The toothed bow of an ankle cuff swings on this pin, which also holds the two side plates together at that end, for good.

Take the middle of the pin as datum. The bow's hub lies across it: bore 6.0 mm, 5.94 mm thick, hardened and ground. The side plates are 2 mm thick with 3.6 mm holes, and their inner faces belong 3.0 mm either side of the datum. The bow's tail is over 80 mm away and must still find a narrow gap, so its end play may be 0.1 mm at most, yet it must swing freely.

The worst load is 2,220 N across the pin, from the plates to the hub. Nothing may stand more than 2.5 mm out of the plates, and a leg or trouser must not catch on it. There is sweat, rain and little oil. We fit 40,000 a year.

The pin must set the plates' distance and still be closed over them. A stepped shape does both. The middle is a journal 5.85 mm in diameter and 6.0 mm long, and the plates seat on its shoulders. That leaves the hub 0.06 mm of end play and 0.15 mm in the bore, however hard the ends are closed. The journal is ground with both shoulders, since its length sets the play.

The ends are 3.5 mm tenons, spun over into domed heads 5.6 mm wide and 1.3 mm high. These cover the 3.6 mm holes and give cloth nothing to catch on. Spinning needs soft metal, so the pin is cold headed from C10C wire and nickel plated.

Soft steel is enough here. In double shear the tenons see 2,220 / (2 × 9.6) = 115 MPa, and they press on the plates with 2,220 / (2 × 2 × 3.5) = 159 MPa.

CAD program (CadQuery, mm):

```python
"""Pivot rivet, drawn with both heads closed.

The axis is Z. Z = 0 is the outer face of one side plate; the middle of the pin, the brief's datum, is at Z = -5.
"""

import math

import cadquery as cq

CHEEK_T = 2
SPACER_T = 2.5
PARTITION_T = 1
GAP = 2 * SPACER_T + PARTITION_T
CASE_T = GAP + 2 * CHEEK_T
PIVOT_HEAD_D = 5.6
JOURNAL_D = 5.85
TENON_D = 3.5
PIVOT_HEAD_H = 1.3
shank_d = TENON_D
head_d = PIVOT_HEAD_D
head_h = PIVOT_HEAD_H
shoulder_d = JOURNAL_D

# Domed head: sphere radius and the angle to the middle of its arc
dome_r = ((head_d / 2) ** 2 + head_h**2) / (2 * head_h)
dome_a = math.asin(head_d / 2 / dome_r) / 2

rivet = (
    cq.Workplane("XZ")
    .moveTo(0, head_h)
    .threePointArc(
        (dome_r * math.sin(dome_a), head_h - dome_r * (1 - math.cos(dome_a))),
        (head_d / 2, 0),
    )
    .lineTo(shank_d / 2, 0)
    .lineTo(shank_d / 2, -CHEEK_T)
    .lineTo(shoulder_d / 2, -CHEEK_T)
    .lineTo(shoulder_d / 2, -CASE_T / 2)
    .lineTo(0, -CASE_T / 2)
    .close()
    .revolve(360, (0, 0, 0), (0, 1, 0))
    .mirror("XY", (0, 0, -CASE_T / 2), union=True)
)

result = rivet
```
